- Two per motor, one on each end of the stator: 40,000 a year.
- Keeps the coils' end turns off the iron and in place. Needs 3 mm of creepage on a 220 V drive.
- Datum: stack's end face and axis.
- Stack: bore Ø57; twelve teeth 8 wide; slots from radius 30.2 to 43, mouth 3. Slot liners stand 3 out of the stack.
- Coils: radius 31.5 to 41; the end turns build up 3.1 at the inside and 5.6 at the outside.
- Housing bore: Ø97 at its narrowest. At the top a Ø3 pin stands in to radius 47, and the front insulator passes under it as the stack goes in.
- A Ø55.6 rotor passes through the middle.
- At one end, three Ø1.5 leads run round outside the coils and leave at the top; they must be tied down.
- Winding tension, varnish, 130 °C.

This is a job for glass-filled PBT: it insulates, stands class B heat and moulds into thin walls. One shape serves both ends, so one mould is enough.

- **Plate:** 3 mm thick, which is the creepage asked for. It covers the teeth and yoke out to Ø93, which passes the housing's pin with 0.5 mm to spare, with the slots cut out to the stack's own shape.
- **Inner lip:** 4 mm high, above the 3.1 mm of winding there, so no turn can slip toward the rotor. It is cut away at each slot's mouth for the needle.
- **Outer fence:** 6 mm high against 5.6 mm of winding, and 1.6 mm thick. Its inside, at Ø89, leaves a lane for the leads outside the coils.
- **Gap:** 36 mm of fence is left out at the top, where the leads leave.
- **Eyes:** two notches under the fence take lacing cord round the leads.
- All walls draw straight off the flat back.

The model, in build123d:

```python
"""End insulator. Covers the teeth's ends; the lip and the fence keep the coils in. The leads are laced to the fence, and leave by its gap."""

import math
from build123d import *

DRAFT, CORE_DRAFT = 1, 2.5  # degrees; the lip and the fence take the first
STATOR_BORE = 57
SLOTS, TOOTH_W, SLOT_MOUTH, SLOT_TOP, SLOT_BOTTOM, SLOT_CORNER = 12, 8, 3, 30.2, 43, 0.75
INSULATOR_T, INSULATOR_D, INSULATOR_BORE = 3, 93, 58  # its thickness is the creepage from the end turns to the iron
LIP_H, FENCE_D, FENCE_T, FENCE_H, FENCE_GAP = 4, 89, 1.6, 6, 36
LACING_ANGLES = (15, 45)
EYE_W = 2.5
EYE_H = 1.2


def lean(height, degrees=CORE_DRAFT):
    return abs(height) * math.tan(math.radians(degrees))


def outline(corners):
    """A face through corners (x, y), or (x, y, radius) where they are rounded."""
    with BuildSketch() as face:
        with BuildLine():
            FilletPolyline(*[c[:2] for c in corners], radius=[c[2] if len(c) > 2 else 0 for c in corners], close=True)
        make_face()
    return face.sketch


def revolved(corners):
    """A round body from its half section, as corners (radius, z)."""
    with BuildPart() as body:
        with BuildSketch(Plane.XZ):
            add(outline(corners))
        revolve(axis=Axis.Z)
    return body.part


def flank(depth, inset=0):
    """Half the width of a slot at that distance from the axis."""
    half = math.radians(180 / SLOTS)
    return depth * math.tan(half) - (TOOTH_W / 2 + inset) / math.cos(half)


def slot_corners():
    """One slot along +x, with its mouth running out into the bore."""
    side = [(STATOR_BORE / 2 - 1.5, SLOT_MOUTH / 2, 0.3), (SLOT_TOP, SLOT_MOUTH / 2, 0.3), (SLOT_TOP, flank(SLOT_TOP), 0.4), (SLOT_BOTTOM, flank(SLOT_BOTTOM), SLOT_CORNER)]
    return [(x, -y, r) for x, y, r in side] + side[::-1]


def lacing_eyes():
    """Notches in the insulator's rim that rise into the foot of its fence."""
    with BuildPart() as eyes:
        with BuildSketch():
            for angle in LACING_ANGLES:
                with PolarLocations(FENCE_D / 2 + FENCE_T - 0.5, 1, start_angle=angle):
                    Rectangle(2 * FENCE_T, EYE_W)
        extrude(amount=INSULATOR_T + EYE_H, taper=3)
    return eyes.part


bore, fence = INSULATOR_BORE / 2, FENCE_D / 2
lip, high = SLOT_TOP - 0.1, INSULATOR_T + LIP_H
with BuildPart() as insulator:
    add(revolved([(bore, 0), (INSULATOR_D / 2, 0), (INSULATOR_D / 2, INSULATOR_T), (bore, INSULATOR_T)]))
    add(revolved([(fence, INSULATOR_T), (fence + FENCE_T, INSULATOR_T), (fence + FENCE_T - lean(FENCE_H, DRAFT), INSULATOR_T + FENCE_H), (fence + lean(FENCE_H, DRAFT), INSULATOR_T + FENCE_H)]))
    with BuildSketch(Plane.XY.offset(INSULATOR_T)):
        with Locations((0, fence)):
            Rectangle(FENCE_GAP, FENCE_GAP / 2)
    extrude(amount=FENCE_H, taper=-DRAFT, mode=Mode.SUBTRACT)
    add(lacing_eyes(), mode=Mode.SUBTRACT)
    add(revolved([(bore, INSULATOR_T), (lip, INSULATOR_T), (lip - lean(LIP_H, DRAFT), high), (bore + lean(LIP_H, DRAFT), high)]))
    with BuildSketch():
        with PolarLocations(0, SLOTS, start_angle=180 / SLOTS):
            add(outline(slot_corners()))
    extrude(amount=INSULATOR_T, mode=Mode.SUBTRACT)
    with BuildSketch(Plane.XY.offset(INSULATOR_T)):
        with PolarLocations(bore, SLOTS, start_angle=180 / SLOTS):
            Rectangle(2 * SLOT_MOUTH, SLOT_MOUTH + 0.6)
    extrude(amount=LIP_H, taper=-DRAFT, mode=Mode.SUBTRACT)

result = insulator.part
```
